The lit propeller on a toy robot's head is made in two halves. This is the upper one.
- Datum: the spin axis, with z up from the joint between the halves.
- The lower half's blades reach x = ±41.5. They are 12.5 mm wide at the middle and 9.6 mm at the tips. They cross a round hub, 21.6 mm across at the joint.
- It has 2.2 mm screw holes at (5, -5.6) and (-5, 5.6). Screws of 2 × 8 mm come from below, with their heads seated at z = -1.7.
- It also has 1.45 mm holes, 1.1 mm deep, at (±38.8, 0).
- A lamp strip of 74 × 4.6 mm lies in it, flush with the joint, its lamps facing up. This half must hold it down.
- The propeller turns at 1,600 rpm, and a child may stop it by hand. A clutch then limits the torque to 3.7 mN m.
- Volume: 200,000 a year.

The lamps face upward, so this half has to pass their light: it is clear blue ABS, injection moulded. At 1,600 rpm balance matters, so every feature has its twin half a turn away.

The blades are 2.2 mm thick. A recess 1 mm deep leaves room for the lamps. It is 3.8 mm wide against the strip's 4.6, so its edges hold the strip down without screws or glue.

The dome is 22 mm across and 13.6 mm high, with a 2.2 mm wall, which a flat under each side lobe thins to 1 mm. Two bosses inside it take the screws in pilots 7 mm deep, which is more than the 6.3 mm of screw above the joint. Pins of 1.3 mm near the tips enter the lower half and keep the blades in line where no screw reaches.

A 3 mm radius blends the dome into the blades. Two side lobes stand on the dome. The space below them is open downward, so the core can form them.

The part in build123d (millimetres):

```python
"""Propeller upper."""

import math
from collections import namedtuple
from build123d import *

FRONT, REAR = 1, -1
DRAFT = 0.6
SKIN_DRAFT = 1.5
FAR = 45  # beyond the part's skin
PILOT = 1.8
SMALL_PILOT = 1.55
SMALL_BOSS_D = 4.0
Form = namedtuple("Form", "rim crown depth full", defaults=[None])


def paired(half):
    """A symmetric outline from its half at positive x, listed in order of rising y."""
    return [*half, *((-p[0], *p[1:]) for p in reversed(half) if p[0])]


def oblong(x0, x1, y0, y1, r=0):
    return [(x0, y0, r), (x1, y0, r), (x1, y1, r), (x0, y1, r)]


PROP_HALF = 41.5
BLADE_ROOT = 6.4
BLADE_TIP = 4.8
BLADE_UPPER = 2.2
DOME_R = 11
DOME_H = 13.6
BLADE_BLEND, RIDGE_W, RIDGE_H = 3, 1.2, 0.3
LOBE_Z, LOBE_HALF, LOBE_REACH, LOBE_THICK = 6, 7, 18, 4.6
PROP_SCREWS = [(5, -5.6), (-5, 5.6)]
STRIP_HALF = 37
STRIP_W = 4.6


def moved_in(points, by):
    """A polygon with each edge moved inward."""
    n, out = len(points), []
    by = by if isinstance(by, list) else [by] * n
    ways = [(Vector(*points[(k + 1) % n][:2]) - Vector(*points[k][:2])).normalized() for k in range(n)]
    for k, p in enumerate(points):
        a, b, turn = ways[k - 1], ways[k], ways[k - 1].cross(ways[k]).Z
        shift = (b * by[k - 1] - a * by[k]) / turn
        out.append((p[0] + shift.X, p[1] + shift.Y, *(r and max(r - math.copysign(1, turn) * (by[k - 1] + by[k]) / 2, 0.3) for r in p[2:])))
    return out


def corners(points):
    """For each rounded corner: the shares of the edges before and after that it takes, and its arc's weight."""
    n, spots = len(points), [Vector(*p[:2]) for p in points]
    edges = [spots[(k + 1) % n] - spots[k] for k in range(n)]
    turns = [math.radians(edges[k - 1].get_angle(edges[k])) for k in range(n)]
    want = [points[k][2] * math.tan(turns[k] / 2) if points[k][2:] else 0 for k in range(n)]
    room = [min(1, 0.94 * edges[k].length / (want[k] + want[(k + 1) % n] or 1e-6)) for k in range(n)]
    take = [want[k] * min(room[k - 1], room[k]) for k in range(n)]
    return [(take[k] / edges[k - 1].length, take[k] / edges[k].length, math.cos(turns[k] / 2)) for k in range(n)]


def outline(points, z=0):
    """A closed wire through (x, y, corner radius)."""
    n, spots, edges = len(points), [Vector(p[0], p[1], z) for p in points], []
    ends = [(v + (spots[k - 1] - v) * a, v + (spots[(k + 1) % n] - v) * b) for k, (v, (a, b, _)) in enumerate(zip(spots, corners(points)))]
    for k, (a, b) in enumerate(ends):
        if (a - b).length > 1e-6:
            edges.append(Edge.make_tangent_arc(a, spots[k] - a, b))
        edges.append(Edge.make_line(b, ends[(k + 1) % n][0]))
    return Wire(edges)


def pillow(form, side=FRONT, wall=0.0):
    """The solid under a sculpted skin, which leaves the parting with its draft and rounds over into the crown. With wall: the room inside."""
    n, rim, depth = len(form.rim), moved_in(form.rim, wall), form.depth - wall
    crown = form.crown if isinstance(form.crown[0], tuple) else moved_in(form.rim, list(form.crown))
    middle = lambda ring, k: (Vector(*ring[k][:2]) + Vector(*ring[(k + 1) % n][:2])) / 2
    reach = [(middle(form.rim, k) - middle(crown, k)).dot((Vector(*form.rim[k][:2]) - middle(form.rim, k)).normalized().cross(Vector(0, 0, -1))) for k in range(n)]
    crown = moved_in(crown, [wall * max(0, min(1, 1.25 - abs(r) / 6)) for r in reach])
    full = form.full or [1 - 0.45 * min(1, (abs(reach[k - 1]) + abs(reach[k])) / 2 / form.depth) for k in range(n)]
    rows = [[], [], [], []]
    for p, leaning, top, k in zip(rim, moved_in(rim, 1), crown, full):
        foot, top = Vector(*p[:2]), Vector(*top[:2])
        flank = foot + (Vector(*leaning[:2]) - foot) * (math.tan(math.radians(SKIN_DRAFT)) * k * depth)
        for row, spot, height in zip(rows, (foot, flank, top + (flank - top) * k, top), (0, k * depth, depth, depth)):
            row.append(spot + Vector(0, 0, side * height))
    shares, faces, ends = corners(rim), [], ([], [])
    before = lambda row, k: row[k] + (row[k - 1] - row[k]) * shares[k][0]
    after = lambda row, k: row[k] + (row[(k + 1) % n] - row[k]) * shares[k][1]
    for k in range(n):
        bend, weights = [[before(row, k), row[k], after(row, k)] for row in rows], [1, shares[k][2], 1]
        run = [[after(row, k), before(row, (k + 1) % n)] for row in rows]
        faces += [Face.make_bezier_surface(bend, [weights] * 4), Face.make_bezier_surface(run)]
        for edges, level in zip(ends, (0, 3)):
            edges += [Edge.make_bezier(*bend[level], weights=weights), Edge.make_line(*run[level])]
    return Solid(Shell([*faces, *(Face(Wire(edges)) for edges in ends)]))


def taper(length, draft=DRAFT):
    return abs(length) * math.tan(math.radians(draft))


def post(at, root, tip, d, draft=DRAFT):
    """A boss or a core pin along z, d across at its tip."""
    place = Plane((*at, tip), z_dir=(0, 0, root - tip))
    return Solid.make_cone(d / 2, d / 2 + taper(root - tip, draft), abs(root - tip), place) if draft else Solid.make_cylinder(d / 2, abs(root - tip), place)


def pilot(at, mouth, end, d=PILOT):
    return post(at, mouth, end, d - 2 * taper(mouth - end, 0.5), 0.5)


def slab(points, z0, z1):
    return Solid.extrude(Face(outline(points, z0)), (0, 0, z1 - z0))


def block(points, root, tip, by=None):
    """A rib or a pocket along z: points at its root, and each edge moved in at its tip by the draft, or as given."""
    return Solid.make_loft([outline(points, root), outline(moved_in(points, taper(tip - root) if by is None else by), tip)], ruled=True)


def rib(points, root, tip):
    """As block, with points at its tip."""
    return block(points, tip, root, -taper(tip - root))


def turned(points):
    """A solid of revolution about z, from (radius, z, corner radius)."""
    return Solid.revolve(Plane.XZ * Face(outline(points)), 360, Axis.Z)


O = (0, 0)
BLADE_RIM = paired([(0, -BLADE_ROOT, 200), (PROP_HALF, -BLADE_TIP, 4), (PROP_HALF, BLADE_TIP, 4), (0, BLADE_ROOT, 200)])


def lobe_rim(hand):
    return [(hand * x, hand * y, r) for x, y, r in ((-LOBE_HALF, 6, 0.5), (LOBE_HALF, 6, 0.5), (LOBE_HALF - 1, LOBE_REACH, 5), (1 - LOBE_HALF, LOBE_REACH, 5))]


def dome_form(inset=0.0):
    r, h = DOME_R - inset, DOME_H - inset
    return turned([(0, 0), (r, 0), (r - 0.4, h, r - 1.6), (0, h)])


def lobe_shadow(hand):
    """The flat under a lobe, up which the core rises."""
    return slab([(hand * x, hand * y) for x, y, _ in oblong(-LOBE_HALF - 0.6, LOBE_HALF + 0.6, DOME_R - 1.2, LOBE_REACH + 1)], 0, LOBE_Z)


lobes = [pillow(Form(lobe_rim(hand), [0.5, 3.5, 3, 3.5], LOBE_THICK / 2), side).moved(Pos(0, 0, LOBE_Z)) for hand in (1, -1) for side in (FRONT, REAR)]
room = dome_form(2.2).cut(*(post(p, FAR, 0, SMALL_BOSS_D) for p in PROP_SCREWS))
blend = turned([(0, 0), (DOME_R + 5, 0), (DOME_R + 5, BLADE_UPPER - 0.2), (DOME_R - 0.1, BLADE_UPPER + 0.1, BLADE_BLEND), (DOME_R - 0.8, BLADE_UPPER + BLADE_BLEND + 1), (0, BLADE_UPPER + BLADE_BLEND + 1)])
with BuildPart() as part:
    add(dome_form())
    add(pillow(Form(BLADE_RIM, [2] * 6, BLADE_UPPER, [0.75] * 6)))
    add(blend & pillow(Form(moved_in(BLADE_RIM, 0.9), [1] * 6, BLADE_UPPER + BLADE_BLEND + 2)))
    add(dome_form(-RIDGE_H) & rib(oblong(-FAR, FAR, -RIDGE_W / 2, RIDGE_W / 2), 0, DOME_H + 1))
    add(post(O, DOME_H - 1, DOME_H + 0.5, 3, 40))
    add([lobe_shadow(hand) for hand in (1, -1)], mode=Mode.SUBTRACT)
    add(lobes)
    add(room, mode=Mode.SUBTRACT)
    add(block(oblong(-STRIP_HALF, STRIP_HALF, 0.4 - STRIP_W / 2, STRIP_W / 2 - 0.4, 1), 0, 1), mode=Mode.SUBTRACT)
    add([pilot(p, 0, 7, SMALL_PILOT) for p in PROP_SCREWS], mode=Mode.SUBTRACT)
    add([post((hand * (PROP_HALF - 2.7), 0), 0, -1, 1.3) for hand in (1, -1)])

result = part.part
```
